Closing the lower side of a small gearbox above a wet, spinning mop is this part's job; 120,000 are needed a year. The case's rim follows a 20 mm radius round the output axis and a 15 mm radius round the motor axis 54 mm away. Measured from the output axis and the rim plane: a 10 × 15 × 4 mm ball bearing lies from 0 to 4 mm outside the plane; 2 mm steel pins at 20.4 and 37.2 mm toward the motor end 1.25 mm outside it, and their gears end 1.3 and 5.5 mm inside it. Screws of 2.2 mm pass at (22, ±18.6) and (65, 0). Outside lies a flat floor with an 18.7 mm hole round the output. The nearer pin carries up to 45 N.

The cover holds the bearing and the pins square to the case and keeps water out of the grease. I injection mould it in PC-ABS, which is stiff and tough enough for thin seats.

A 2 mm plate follows the case's rim, with an ear for each of the two side screws. Round the output an 18.4 mm boss stands 3 mm proud. It gives the bearing its 4 mm seat, bored 14.95 mm for a light press, and a 1 mm lip that keeps the bearing in. The boss also drops into the floor's hole.

Bosses 4.6 mm across reach in to 0.2 mm from each gear, so the gears cannot wander along their pins. The pin holes are blind and leave 0.65 mm of skin, which shuts the pins in and the water out. The nearer pin sits 2.35 mm deep: 45 / (2 × 2.35) = 10 MPa, which the plastic bears. The screws run through plain 2.4 mm holes.

The model, in CadQuery:

```python
"""Mop cover. The output axis is x = y = 0 and the rim plane z = 17.5; z runs outward, down toward the mop."""

import math
import cadquery as cq

DRAFT = 0.7
PRESS = 0.05  # steel in plastic; what is pressed in is also knurled, screwed or shut in
SMALL_CLEAR = 2.4
SMALL_BOSS = 5.2
MODULE = 0.6
PINION_TEETH, STEP_TEETH, OUTPUT_TEETH = 12, 44, 56
SECOND_X = MODULE * (OUTPUT_TEETH + PINION_TEETH) / 2
FIRST_X = SECOND_X + MODULE * (STEP_TEETH + PINION_TEETH) / 2
MOTOR_X = FIRST_X + MODULE * (STEP_TEETH + PINION_TEETH) / 2
FIRST_Z = 3
SECOND_Z = 7.2
STEP_LONG = 9
CASE_RIM = 17.5
CASE_OUT = 19.5
CASE_BIG = 20
CASE_SMALL = 15
CASE_EARS = [(22, 18.6), (22, -18.6), (MOTOR_X + 11, 0)]
GEAR_PIN = 2
BEARING_OUT, BEARING_WIDE = 15, 4  # 6700


def polar(r, degrees, at=(0, 0)):
    return (at[0] + r * math.cos(math.radians(degrees)), at[1] + r * math.sin(math.radians(degrees)))


def tan(degrees):
    return math.tan(math.radians(degrees))


def boss(at, d, start, end):
    """An upright round boss that narrows by the draft from start to end."""
    long = abs(end - start)
    return cq.Workplane(
        obj=cq.Solid.makeCone(d / 2, d / 2 - long * tan(DRAFT), long, cq.Vector(at[0], at[1], start), cq.Vector(0, 0, math.copysign(1, end - start)))
    )


def holes(points, d, start, end):
    return cq.Workplane("XY", origin=(0, 0, start)).pushPoints(points).circle(d / 2).extrude(end - start)


CENTRE = [(0, 0)]
GEAR_AXES = [(FIRST_X, 0), (SECOND_X, 0)]
SEAT_D, LIP_D = 18.4, 13.4
PIN_SEAT, PIN_Z = GEAR_PIN - 0.012, 0.75  # the pins are shut in between two blind holes


def case_outline(level):
    """The outline that wraps the big and the small end of the case."""
    way = math.degrees(math.acos((CASE_BIG - CASE_SMALL) / MOTOR_X))
    motor = (MOTOR_X, 0)
    return (
        cq.Workplane("XY", origin=(0, 0, level))
        .moveTo(*polar(CASE_BIG, -way))
        .lineTo(*polar(CASE_SMALL, -way, motor))
        .threePointArc((MOTOR_X + CASE_SMALL, 0), polar(CASE_SMALL, way, motor))
        .lineTo(*polar(CASE_BIG, way))
        .threePointArc((-CASE_BIG, 0), polar(CASE_BIG, -way))
        .close()
    )


# Chamfers the mouth of the bearing bore
lead_in = (
    cq.Workplane("XZ")
    .polyline([(0, CASE_RIM), (BEARING_OUT / 2 + 0.8, CASE_RIM), (BEARING_OUT / 2 - 0.2, CASE_RIM + 1), (0, CASE_RIM + 1)])
    .close()
    .revolve(360, (0, 0, 0), (0, 1, 0))
)

cover = (
    case_outline(CASE_RIM)
    .extrude(CASE_OUT - CASE_RIM)
    .union(holes(CASE_EARS[:2], SMALL_BOSS + 0.2, CASE_RIM, CASE_OUT))
    .union(boss(GEAR_AXES[0], 4.6, CASE_RIM, FIRST_Z + STEP_LONG + 0.2))
    .union(boss(GEAR_AXES[1], 4.6, CASE_RIM, SECOND_Z + STEP_LONG + 0.2))
    .union(boss(CENTRE[0], SEAT_D, CASE_OUT, CASE_OUT + 3))
    .cut(holes(CENTRE, BEARING_OUT - PRESS, CASE_RIM, CASE_RIM + BEARING_WIDE))
    .cut(holes(CENTRE, LIP_D, CASE_RIM, CASE_OUT + 3))
    .cut(lead_in)
    .cut(holes(GEAR_AXES, PIN_SEAT, 10, CASE_OUT - PIN_Z + 0.1))
    .cut(holes(CASE_EARS, SMALL_CLEAR, CASE_RIM, CASE_OUT))
)

result = cover
```
